Each arm of a folding quadcopter is a hollow shell in two halves; this lower half carries an upright motor, 7 mm across, with its base at z = 17.3 mm above the ground and x = 22 mm from the fold axis, and it is also the landing foot. It turns on a fixed 5.5 mm post at x = 0, which rises from a shoulder at z = 17.7 in a 12.8 mm round pocket, and its flanks, 3.8 mm either side of the centreline at z = 23.5 and leaning 3°, strike the body's stops under 30 N at the motor. The upper half meets it at z = 23.5, with a springy bar to be caught at z = 20.5, 6.0 mm out from the motor's axis on the far side, and a 1.9 mm tongue in the eye's wall at 206°; two 0.6 mm leads go from the motor's base down beside the post, cooling air must get out below, and the yearly need is 400,000.

At this number the half is moulded in ABS, open at the top so that motor and leads are simply laid in.

The eye has a sleeve, 3.8 mm long with a 5.7 mm bore, which runs on the post with 0.1 mm a side. The beam is a channel with 1.05 mm walls, and its leaning flanks meet the stops face to face.

Four ribs guide the motor. Each has a crush bead, and the 6.8 mm over the beads grips the 7 mm can. Two ribs have deep shoulders that carry its base.

The leads drop below the motor, rise in a duct on its inner side, follow the beam and leave through a window in the eye's floor. A 2.1 mm gate lets them in and takes the tongue.

A barb reaches 7.0 mm from the motor's axis, 1 mm over the bar, with 0.15 mm of clearance. Three slots in the cone let the air out, and a fin, 1 mm thick at the ground, is the foot.

The model, in build123d:

```python
"""Lower arm."""

import functools
import math
from build123d import *

WALL = 0.9  # the least that ABS fills
STOUT_WALL = 1.05  # the beam, the floors of eye and cup, and the duct's sides
DRAFT = 1.0  # degrees, on outer faces
FINE_DRAFT = 0.6  # degrees, in bores and on ribs
SHUT_DRAFT = 3  # degrees, on the edges of openings in which the mould's halves shut on each other, and on the beams that stop against them
PLAY = 0.1  # a side, where mouldings run on each other
CATCH_PLAY = 0.15  # under each barb
SEAM = 23.5  # where the halves of body and arms meet
COVE = 0.3  # in the inside corners of floors and roofs
RIB = 0.9  # inner ribs
ARM = 22  # fold axis to rotor axis
LUG_R = 7.1
JOURNAL_R = 2.75
SLEEVE_TOP = 21.5  # of the lower arm, which runs on the journal
ARM_BOTTOM = 17.7
BEAM_HALF = 3.8
EYE_R = 6.2
POD_R, POD_LOW_R, POD_TIP_R = 5.6, 5.4, 3.5
POD_KNEE = 10.1
POD_TIP = 5.2
POD_ROOF = 33.5
SLOT_W, SLOT_TOP = 1.4, 9.2
DUCT_FROM, DUCT_HALF, DUCT_BOTTOM = 14, 1.85, 8.2
COLLAR_FROM, COLLAR_TOP = 13.2, 20  # stiffens the beam's floor round the duct's mouth
FIN_T, FIN_DRAFT, FIN_ROOT, FIN_HEEL, FIN_TOE = 1, 2, 15.1, 17.6, 23.1
BARB_R, BARB_HALF, BARB_LAND = 7, 2.4, 0.4  # it fills the loop and stands just proud of it
LOOP_BAR = 20.5
LEAD_WINDOW, LEAD_GATE, GATE_W = (190, 256), 206, 2.1  # degrees round the eye, and the gate's width at the seam
BEAD_R, BEAD_L, CRUSH = 0.3, 2.5, 0.1  # a crush bead on each rib round the motor's can
MOTOR_D = 7
MOTOR_L, MOTOR_SHOULDER = 16, 0.6
MOTOR_FACE = POD_ROOF - 2 * PLAY
FAR = 60  # beyond every piece


def lean(height, angle=DRAFT):
    """How far a face with that draft leans over a height."""
    return abs(height) * math.tan(math.radians(angle))


def polar(radius, angle):
    return radius * math.cos(math.radians(angle)), radius * math.sin(math.radians(angle))


def turned(*profile):
    """A solid of revolution about z, from (radius, height) points."""
    with BuildPart() as solid:
        with BuildSketch(Plane.XZ):
            Polygon(*profile, align=None)
        revolve(axis=Axis.Z)
    return solid.part


def post(radius, z0, z1, angle=FINE_DRAFT):
    """A round post that has its radius at z0 and narrows toward z1."""
    return turned((0, z0), (radius, z0), (radius - lean(z1 - z0, angle), z1), (0, z1))


def tiers(*rows):
    """A faceted solid through level rectangles (z, x0, x1, y0, y1): its front view, cut by its side view."""
    with BuildPart() as solid:
        with BuildSketch(Plane.XZ):
            Polygon(*[(r[1], r[0]) for r in rows], *[(r[2], r[0]) for r in rows[::-1]], align=None)
        extrude(amount=FAR, both=True)
        with BuildSketch(Plane.YZ):
            Polygon(*[(r[3], r[0]) for r in rows], *[(r[4], r[0]) for r in rows[::-1]], align=None)
        extrude(amount=FAR, both=True, mode=Mode.INTERSECT)
    return solid.part


def block(x0, x1, y0, y1, z0, z1, angle=DRAFT):
    """A block that has its sizes at z0 and narrows toward z1."""
    less = lean(z1 - z0, angle)
    return tiers((z0, x0, x1, y0, y1), (z1, x0 + less, x1 - less, y0 + less, y1 - less))


def coved(room, end):
    """The room with the edges round its floor (end 0) or its roof (end -1) rounded."""
    with BuildPart() as rounded:
        add(room)
        fillet(rounded.edges().group_by(Axis.Z)[end], COVE)
    return rounded.part


def pod_place():
    return Locations((ARM, 0))


def lower_pod():
    return turned((0, POD_TIP), (POD_TIP_R, POD_TIP), (POD_LOW_R, POD_KNEE), (POD_R, SEAM), (0, SEAM))


def barb(ramp=True):
    """A wedge that the loop of the upper arm springs over; about the rotor axis."""
    catch, root = LOOP_BAR + CATCH_PLAY, POD_LOW_R - 0.2
    crest = BARB_R - lean(BARB_LAND), catch
    with BuildPart() as tooth:
        add(turned((root, catch), crest, (BARB_R, catch + BARB_LAND), (POD_R if ramp else BARB_R + lean(SEAM - catch, SHUT_DRAFT), SEAM), (root, SEAM)))
        add(block(0, FAR / 2, -BARB_HALF, BARB_HALF, SEAM, catch, SHUT_DRAFT), mode=Mode.INTERSECT)
    return tooth.part


@functools.cache
def lower_arm_skin():
    with BuildPart() as skin:
        add(tiers((0, FIN_HEEL, FIN_TOE, -FIN_T / 2, FIN_T / 2), (DUCT_BOTTOM, FIN_ROOT, FIN_TOE + 0.3, -FIN_T / 2 - lean(DUCT_BOTTOM, FIN_DRAFT), FIN_T / 2 + lean(DUCT_BOTTOM, FIN_DRAFT))))
        fillet(skin.edges().group_by(Axis.Z)[0].filter_by(Axis.Y), 0.5)
        add(post(EYE_R, SEAM, ARM_BOTTOM, DRAFT))
        add(block(0, ARM, -BEAM_HALF, BEAM_HALF, SEAM, ARM_BOTTOM, SHUT_DRAFT))
        add(block(DUCT_FROM, ARM, -DUCT_HALF, DUCT_HALF, ARM_BOTTOM, DUCT_BOTTOM, FINE_DRAFT))
        with pod_place():
            add(lower_pod())
    return skin.part


@functools.cache
def lower_arm_room():
    """Eye, beam, duct and motor cup inside"""
    floor = ARM_BOTTOM + STOUT_WALL
    with BuildPart() as room:
        add(coved(block(0, ARM, STOUT_WALL - BEAM_HALF, BEAM_HALF - STOUT_WALL, SEAM, floor, SHUT_DRAFT), 0))
        with pod_place():
            add(post(POD_R, floor, SEAM), mode=Mode.SUBTRACT)
        add(block(COLLAR_FROM - (COLLAR_TOP - floor), 2 * ARM, -2 * BEAM_HALF, 2 * BEAM_HALF, floor, COLLAR_TOP, 45), mode=Mode.SUBTRACT)
        with pod_place():
            add(turned((0, POD_TIP + STOUT_WALL), (POD_TIP_R - 0.6, POD_TIP + STOUT_WALL), (POD_LOW_R - WALL, POD_KNEE + 0.15), (POD_R - WALL, SEAM), (0, SEAM)))
        add(post(EYE_R - WALL, SEAM, floor, DRAFT))
        add(post(JOURNAL_R + PLAY + WALL, floor, SLEEVE_TOP), mode=Mode.SUBTRACT)  # the sleeve
        add(block(DUCT_FROM + STOUT_WALL - 0.05, ARM, STOUT_WALL - DUCT_HALF - 0.05, DUCT_HALF + 0.05 - STOUT_WALL, SEAM, DUCT_BOTTOM + WALL, FINE_DRAFT))
    return room.part


def sleeve_bore():
    """Runs on the journal"""
    r = JOURNAL_R + PLAY
    return turned((0, ARM_BOTTOM), (r + 0.3, ARM_BOTTOM), (r, ARM_BOTTOM + 0.3), (r - lean(SLEEVE_TOP - ARM_BOTTOM - 0.3, FINE_DRAFT), SLEEVE_TOP), (0, SLEEVE_TOP))


def pod_slots():
    """Three air slots in the cone; about the rotor axis."""
    with BuildPart() as slots:
        with PolarLocations(0, 3, -90, 270):
            add(block(POD_TIP_R - 0.9, POD_R + 0.5, -SLOT_W / 2 - 0.05, SLOT_W / 2 + 0.05, POD_TIP, SLOT_TOP))
    return slots.part


RIB_FACE = MOTOR_D / 2 + PLAY


def crush_bead(foot, way):
    """Stands on a motor rib from foot, upward if way is 1, and ends in a lead-in"""
    with BuildPart() as bead:
        with Locations((MOTOR_D / 2 - CRUSH + BEAD_R, 0)):
            add(turned((0, foot), (BEAD_R, foot), (BEAD_R - lean(BEAD_L, FINE_DRAFT), foot + way * BEAD_L), (0.05, foot + way * (BEAD_L + 1.2)), (0, foot + way * (BEAD_L + 1.2))))
    return bead.part


def lower_motor_rib(shoulder):
    """Guide for the can, which stands on two opposite ribs that have a shoulder"""
    seat, outer = MOTOR_FACE - MOTOR_L, POD_R - WALL / 2
    face, top = RIB_FACE - shoulder, seat + BEAD_L + 2
    half = lambda z: RIB / 2 + lean(top - z, FINE_DRAFT)
    with BuildPart() as rib:
        add(tiers(*[(z, x0, x1, -half(z), half(z)) for z, x0, x1 in ((POD_TIP + WALL, face - 0.2, POD_TIP_R + 0.1), (POD_KNEE, face - 0.1, outer - 0.2), (seat, face, outer - 0.1))]))
        add(tiers(*[(z, x0, outer - 0.1, -half(z), half(z)) for z, x0 in ((seat, RIB_FACE), (top - 0.8, RIB_FACE + 0.04), (top, RIB_FACE + 0.8))]))
        add(crush_bead(seat, 1))
    return rib.part


def lead_gate():
    """In the eye's wall: the leads are laid in through it, and the upper arm shuts it"""
    with BuildPart() as gate:
        add(block(EYE_R - 2 * WALL, LUG_R, -GATE_W / 2, GATE_W / 2, SEAM, ARM_BOTTOM, SHUT_DRAFT), rotation=(0, 0, LEAD_GATE))
    return gate.part


@functools.cache
def make_lower_arm():
    floor = ARM_BOTTOM + STOUT_WALL
    with BuildPart() as arm:
        add(lower_arm_skin())
        add(lower_arm_room(), mode=Mode.SUBTRACT)
        add(sleeve_bore(), mode=Mode.SUBTRACT)
        with pod_place():
            add(barb())
            add(pod_slots(), mode=Mode.SUBTRACT)
            for angle, shoulder in ((45, MOTOR_SHOULDER), (135, 2 * PLAY)):
                with PolarLocations(0, 2, angle):
                    add(lower_motor_rib(shoulder))
        with BuildSketch(Plane.XY.offset(ARM_BOTTOM)):  # the leads drop into the body here
            Circle(EYE_R - WALL - lean(SEAM - floor))
            Circle(JOURNAL_R + PLAY + WALL, mode=Mode.SUBTRACT)
            Polygon((0, 0), *[polar(2 * EYE_R, angle) for angle in LEAD_WINDOW], align=None, mode=Mode.INTERSECT)
        extrude(amount=STOUT_WALL, mode=Mode.SUBTRACT)
        add(lead_gate(), mode=Mode.SUBTRACT)
    return arm.part


result = make_lower_arm()
```
